The last gear of a micro servo, which carries the arm outside the case. Heights in mm from its underside, +x toward the driving gear.
- Driven at 3:1 by 8 teeth, module 0.375, 22.5 degrees, profile shift +0.25, at 6.0 centres, up to height 4.2.
- Sensor shaft from below: 1.3 round, with a flat leaving 1.0 across from 1.6 to its tip at 3.6. The flat faces +x at mid-travel. It must turn without play.
- Underneath: another gear runs loose on that shaft, up to -0.15, and this part keeps it down. The driving gear's own wheel reaches -0.3.
- Housing: bore about 10 round the wheel; roof at 4.35 with a 4.96 bearing bore up to 6.2.
- Stop groove in that roof, radius 3.2 to 4.89, up to 5.25, ending 117.5 degrees either side of -x. Stops are wanted at 95 degrees.
- Arms fit a 21-tooth spline, 4.8 over the tips and 4.4 at the roots, from 6.2 to 9.4. A 2 x 5 tapping screw seats 0.8 above it.
- 0.147 N m at stall, 90 degrees each way.
- A million a year.

Wheel, stop, journal and spline share one axis and one torque, so they are a single acetal moulding. The 24 teeth carry 147 / 4.5 = 33 N on a 4.2 mm face and bend at about 46 MPa, against a yield of 67. Local peaks at the roots come close to that and need testing.

Travel is limited, so the teeth opposite the pinion never mesh. A 45 degree dog fills three gaps there and rises into the roof's groove, where it stops at 95 degrees. The gate is cut off in a pocket of the dog, clear of the housing.

The journal is 4.9 mm, for 0.06 mm of play. The sensor's hole is D-shaped and 0.02 mm tight on the flat, and it ends 0.3 mm beyond the shaft's tip. The horn screw's 1.6 mm pilot stops 0.8 mm above that. The wheel is cored from below, down to a 1.4 mm web, to avoid a thick mass that would sink.

The part in FreeCAD (millimetres):

```python
"""Output gear. Last wheel, stop dog, journal and spline in one. Origin: middle of the hub's underside.
The heights among the constants (Z, TOP, ROOF) count from the servo's base, 20.6 below that."""

import FreeCAD as App
import Part
from FreeCAD import Vector
from math import acos, cos, degrees, pi, radians, sin, tan

INSIDE_R = 0.3
DRAFT = 0.5
TOWER_TOP = 26.8
TOWER_ROOF = TOWER_TOP - 0.95
END_PLAY = 0.15
LEAD_IN = 0.3
PRESS = 0.012  # the hole is tight on the shaft by this share of the diameter; that only centres it, and the flat carries the turning
FLAT_BITE = 0.02
MESH_4_WHEEL, MESH_4_MODULE, MESH_4_ADDENDA = 24, 0.375, (1.2, 0.65)  # addenda: pinion, wheel
PRESSURE_ANGLE, SHIFT = 22.5, 0.25  # the profile shift thickens the pinions' teeth and thins the wheels'
BACKLASH, TIP_CLEARANCE = 0.04, 0.04
ROOT_DEPTH = 0.45  # of the round between two flanks, in modules
GEAR_2_Z, GEAR_2_HEIGHT = 17.0, 3.45
OUTPUT_Z, OUTPUT_FACE = GEAR_2_Z + GEAR_2_HEIGHT + END_PLAY, 4.2
OUTPUT_HUB_D, OUTPUT_RIM_D, OUTPUT_WEB = 3.2, 5.6, 1.4
JOURNAL_D = 4.9
THRUST_D = 6.4
SPLINE_TEETH, SPLINE_D, SPLINE_ROOT_D, SPLINE_TOP = 21, 4.8, 4.4, 30.0
DOG_R = MESH_4_MODULE * (MESH_4_WHEEL / 2 + MESH_4_ADDENDA[1])
DOG_TEETH = 3
DOG_ANGLE, DOG_GAP, DOG_POCKET_W, DOG_POCKET_DEPTH = DOG_TEETH * 360 / MESH_4_WHEEL, 0.2, 1.6, 0.4
HORN_CLEAR_D = 2.2
HORN_PILOT_D, HORN_PILOT_DEPTH = 1.6, 4.7
POT_SHAFT_D = 1.3
POT_FLAT = 1.0
POT_FLAT_L = 2.0
POT_SHAFT_TOP = 24.2
POT_TIP_GAP = 0.3


def lean(height):
    """How far a drafted face moves over this height."""
    return height * tan(radians(DRAFT))


def polar(radius, angle, z=0):
    return Vector(radius * cos(radians(angle)), radius * sin(radians(angle)), z)


def drafted_round(diameter, z0, z1):
    """A round boss or hole that has this diameter at z0 and narrows toward z1."""
    ends = diameter / 2, diameter / 2 - lean(abs(z1 - z0))
    if z1 < z0:
        ends = ends[::-1]
    return Part.makeCone(ends[0], ends[1], abs(z1 - z0), Vector(0, 0, min(z0, z1)))


def curve_through(points):
    curve = Part.BSplineCurve()
    curve.interpolate(points)
    return curve.toShape()


def tooth_outline(teeth, module, shift, addendum, mate_addendum, first_tooth, filled):
    """Involute spur teeth; each root is one round, tangent to both flanks. One tooth points at the angle first_tooth.
    The last gaps before it, as many as filled, are closed out to the tips."""
    alpha, pitch, step = radians(PRESSURE_ANGLE), module * teeth / 2, 360 / teeth
    base, tip = pitch * cos(alpha), pitch + module * addendum
    start = max(base, pitch - module * (mate_addendum - ROOT_DEPTH) - TIP_CLEARANCE)

    def half_angle(radius):
        roll = acos(base / radius)
        thickness = pi / 2 + 2 * shift * tan(alpha) - BACKLASH / module / 2
        return degrees(thickness / teeth + tan(alpha) - alpha - tan(roll) + roll)

    foot_roll = acos(base / start)
    centre_roll = foot_roll + radians(step / 2 - half_angle(start))
    root = base * (1 / cos(centre_roll) - tan(centre_roll) + tan(foot_roll))
    radii = [start + (tip - start) * share for share in (0, 0.1, 0.35, 0.65, 1)]
    gaps = teeth - filled
    edges = []
    for k in range(gaps):
        middle = first_tooth + k * step
        following = middle + step
        falling = [polar(r, middle + half_angle(r)) for r in reversed(radii)]
        rising = [polar(r, following - half_angle(r)) for r in radii]
        # The last tip runs on over the filled gaps
        tip_start = following - half_angle(tip)
        tip_end = (following if k < gaps - 1 else first_tooth + 360) + half_angle(tip)
        edges += [
            curve_through(falling),
            Part.Arc(falling[-1], polar(root, middle + step / 2), rising[0]).toShape(),
            curve_through(rising),
            Part.Arc(rising[-1], polar(tip, (tip_start + tip_end) / 2), polar(tip, tip_end)).toShape(),
        ]
    return Part.Face(Part.Wire(edges))


def spline_outline(z):
    """The micro servo spline: 21 straight serrations, 4.8 across."""
    step, tip, root = 360 / SPLINE_TEETH, SPLINE_D / 2, SPLINE_ROOT_D / 2
    tooth = [(root, -0.42), (tip, -0.1), (tip, 0.1), (root, 0.42)]
    points = [polar(r, (k + share) * step, z) for k in range(SPLINE_TEETH) for r, share in tooth]
    return Part.Face(Part.makePolygon(points + points[:1]))


def sector(inner, outer, start, end, z):
    """Part of a ring between two angles."""
    middle = (start + end) / 2
    return Part.Face(Part.Wire([
        Part.Arc(polar(inner, start, z), polar(inner, middle, z), polar(inner, end, z)).toShape(),
        Part.LineSegment(polar(inner, end, z), polar(outer, end, z)).toShape(),
        Part.Arc(polar(outer, end, z), polar(outer, middle, z), polar(outer, start, z)).toShape(),
        Part.LineSegment(polar(outer, start, z), polar(inner, start, z)).toShape(),
    ]))


dog_top, journal, top = (z - OUTPUT_Z for z in (TOWER_ROOF - DOG_GAP, TOWER_TOP, SPLINE_TOP))
web = OUTPUT_FACE - OUTPUT_WEB
dog = 180 - DOG_ANGLE / 2, 180 + DOG_ANGLE / 2

# The dog fills three gaps that never mesh, and rises into the roof's groove
outline = tooth_outline(MESH_4_WHEEL, MESH_4_MODULE, -SHIFT, *reversed(MESH_4_ADDENDA), dog[1], DOG_TEETH)
gear = outline.extrude(Vector(0, 0, dog_top))
around_dog = Part.makeCylinder(DOG_R + 1, 2, Vector(0, 0, OUTPUT_FACE))
around_dog = around_dog.cut(sector(THRUST_D / 2 + END_PLAY, DOG_R + 2, *dog, OUTPUT_FACE - 1).extrude(Vector(0, 0, 4)))
gear = gear.cut(around_dog)

# The gate is cut off in a pocket of the dog, clear of the tower's wall
gear = gear.cut(Part.makeBox(2 * DOG_POCKET_DEPTH, DOG_POCKET_W, dog_top + 2,
                             Vector(-DOG_R - DOG_POCKET_DEPTH, -DOG_POCKET_W / 2, -1)))

# Rim and hub are cored from below
gear = gear.cut(drafted_round(OUTPUT_RIM_D, 0, web).cut(drafted_round(OUTPUT_HUB_D, web, 0)))
corners = [e for e in gear.Edges if e.BoundBox.ZMin > web - 0.1 and e.BoundBox.ZMax < web + 0.1]
gear = gear.makeFillet(INSIDE_R, corners)
gear = gear.fuse(Part.makeCylinder(JOURNAL_D / 2, journal - OUTPUT_FACE, Vector(0, 0, OUTPUT_FACE)))

# The spline, tapered off at its tip
spline = spline_outline(journal).extrude(Vector(0, 0, top - journal))
spline = spline.common(Part.makeCone(SPLINE_D, (SPLINE_ROOT_D - LEAD_IN) / 2, SPLINE_D, Vector(0, 0, top - SPLINE_D)))
gear = gear.fuse(spline)
gear = gear.cut(Part.makeCylinder(HORN_PILOT_D / 2, HORN_PILOT_DEPTH, Vector(0, 0, top - HORN_PILOT_DEPTH)))
sink = HORN_CLEAR_D / 2 / tan(radians(90 / 2))
gear = gear.cut(Part.makeCone(0, HORN_CLEAR_D / 2, sink, Vector(0, 0, top - sink)))

# The D-hole turns the potentiometer without play, and ends clear of the shaft's tip; its mouth is round, where the shaft bends most
hole_d = POT_SHAFT_D * (1 - PRESS)
flat_x = (POT_FLAT - FLAT_BITE - POT_SHAFT_D / 2) * (1 - PRESS)
flat_z = POT_SHAFT_TOP - POT_FLAT_L + POT_TIP_GAP - OUTPUT_Z
hole = Part.makeCylinder(hole_d / 2, POT_SHAFT_TOP + POT_TIP_GAP - OUTPUT_Z)
hole = hole.cut(Part.makeBox(POT_SHAFT_D, 2 * POT_SHAFT_D, POT_FLAT_L + 1, Vector(flat_x, -POT_SHAFT_D, flat_z)))
gear = gear.cut(hole)
mouth_r = (hole_d + LEAD_IN) / 2
gear = gear.cut(Part.makeCone(mouth_r, 0, mouth_r / tan(radians(60 / 2))))

result = gear
Part.show(result)
```
